A geared joint needs a carrier for the inner ring of its output bearing, 30 × 37 × 4 mm, which lies from 4.5 to 8.5 mm off the driven link's face; the ring's shoulder side is 32.2 mm across. The carrier is clamped between that face and the 17.5 mm boss of a gear's flexible cup by six M2.5 screws on a 12.5 mm circle, at 2 kN each, with a 6.98 mm spigot through the middle and a 2 mm dowel on the same circle, midway between two screws, which only sets the angle. The flexible cup is 27.4 mm across and stands inside the bearing. In one of the joints a round column stands square to the carrier's axis, on a point of it 35 mm behind the link's face; at full roll it leans 45° toward the carrier and passes its outer edge at the link, where the column is up to 24.5 mm thick. Peak torque is 8 N m and the bearing carries about 150 N; 15 carriers a year, for dry indoor use.

The bearing has to sit round the flexible cup, so the space between 27.4 and 30 mm decides the shape: a thin-walled cup. A 28.4 mm bore leaves 0.5 mm of air for the gear to flex in and a 0.8 mm wall under the bearing. In a wall that thin I want steel's stiffness, so it is turned from 303 stainless, with journal and bores in one chucking so that they run true to each other.

The floor is 1.5 mm thick and is clamped between link and gear. At a friction of 0.15 the screws hold 6 × 2,000 × 0.15 × 6.25 mm = 11 N m, above the 8 N m peak.

The 7 mm centre hole fits the spigot, which centres the cup. The dowel's hole is 2.2 mm, so it doesn't fight the spigot. The shoulder is 32 mm across, just inside the ring's 32.2. The outer edge at the link has a 2 mm chamfer, which leaves 2.6 mm of air to the column at full roll.

The model, in CadQuery:

```python
"""Output cup."""

import math
import cadquery as cq

CLEARANCE = {2: 2.4, 2.5: 2.9, 3: 3.4, 4: 4.5, 5: 5.5}
LEAD = 0.3  # lead-in chamfer of seats, spigots and shaft ends
DOWEL_LOOSE = 0.2
BEARINGS = {"6706": (30, 37, 4)}  # bore, outside, width
BIG_GEAR = dict(bore=7, boss_pcd=12.5)  # strain wave set 11
CUP_FLOOR, CUP_D, CUP_BORE, CUP_SHOULDER, CUP_CORNER = 1.5, 32, 28.4, 4.5, 2  # output cup; the column passes its corner at full roll

CUP_SCREW_D = 2.5  # at 2 kN each and a friction of 0.15 they hold 11 N m; the drive's peak is 8
CUP_DOWEL_D = 2  # it clocks cup and flexspline; the clamp ring's spigot alone centres them


def polar(r, degrees):
    return r * math.cos(math.radians(degrees)), r * math.sin(math.radians(degrees))


def make_output_cup():
    bore, _, width = BEARINGS["6706"]
    top, hole = CUP_SHOULDER + width, BIG_GEAR["bore"] / 2
    boss_r = BIG_GEAR["boss_pcd"] / 2

    cup = (
        cq.Workplane("XZ")
        .polyline([
            (hole, 0),
            (CUP_D / 2 - CUP_CORNER, 0),
            (CUP_D / 2, CUP_CORNER),
            (CUP_D / 2, CUP_SHOULDER),
            (bore / 2, CUP_SHOULDER),
            (bore / 2, top - LEAD),
            (bore / 2 - LEAD, top),
            (CUP_BORE / 2, top),
            (CUP_BORE / 2, CUP_FLOOR + CUP_CORNER / 2),
            (CUP_BORE / 2 - CUP_CORNER / 2, CUP_FLOOR),
            (hole + LEAD, CUP_FLOOR),
            (hole, CUP_FLOOR - LEAD),
        ])
        .close()
        .revolve(360, (0, 0), (0, 1))
    )

    # clearance holes of the screws
    cup = (
        cup.copyWorkplane(cq.Workplane("XY"))
        .polarArray(boss_r, 0, 360, 6)
        .circle(CLEARANCE[CUP_SCREW_D] / 2)
        .cutBlind(CUP_FLOOR)
    )

    # loose dowel hole, countersunk from below
    dowel_hole = CUP_DOWEL_D + DOWEL_LOOSE
    below = cq.Plane(origin=(*polar(boss_r, 30), 0), xDir=(1, 0, 0), normal=(0, 0, -1))
    return (
        cup.copyWorkplane(cq.Workplane(below))
        .pushPoints([(0, 0)])
        .cskHole(dowel_hole, dowel_hole + 2 * LEAD, 90)
    )


result = make_output_cup()
```
